- The part lies between the two painted rims of a foam ball that is taped shut and now and then reopened. It keeps paint from sticking to paint.
- It is fixed to one rim. That rim runs from 105 to 125 mm radius about the ball's axis, and both its edges are rounded to 1 mm.
- The rims are to stop 0.5 mm apart; a clamp inside the ball relies on that distance.
- Tape outside does the sealing, so nothing here has to be squeezed.
- It may not stick out past the rim, where it would lift the tape.
- Damp air, and fresh water if the tape leaks.
- One a year.

The rims' 0.5 mm spacing is the thickness of the sheet, so the part is a flat ring of solid EPDM. Sponge rubber would give under the closing hand and lose the distance. EPDM stands damp and doesn't bond to acrylic paint by itself.

The rim's flat face ends at 124 mm radius, where the outer rounding begins, and the ring stops there too. Its inner edge is at 109 mm at the notches and runs straight between them, where it dips to 108.6 mm. That is still 2.6 mm outside the start of the flat, so a ring glued slightly off centre still doesn't hang into the cavity. That makes it 15 mm wide at the notches and 15.4 mm midway between them.

Thirty wedge-shaped notches, 3.5 mm wide at the mouth, open inward and leave a 2 mm land at the outer edge. A laser cuts the ring from sheet with no die. The notched inside goes first, while the sheet still holds the ring in place.

The part in CadQuery (millimetres):

```python
"""Rim band."""

import math

import cadquery as cq

BAND_OUTER_R, BAND_INNER_R, BAND_T = 124, 109, 0.5
NOTCHES = 30
NOTCH_W = 3.5
BAND_LAND = 2


def band_tooth():
    """One pitch of the band's inner edge: into a notch and out of it."""
    return [(BAND_INNER_R, -NOTCH_W / 2), (BAND_OUTER_R - BAND_LAND, 0), (BAND_INNER_R, NOTCH_W / 2)]


def turned(point, angle):
    """The point turned about the origin by an angle in degrees."""
    x, y = point
    c, s = math.cos(math.radians(angle)), math.sin(math.radians(angle))
    return (x * c - y * s, x * s + y * c)


edge = [turned(p, k * 360 / NOTCHES) for k in range(NOTCHES) for p in band_tooth()]

result = (
    cq.Workplane("XY")
    .circle(BAND_OUTER_R)
    .polyline(edge)
    .close()
    .extrude(BAND_T)
)
```
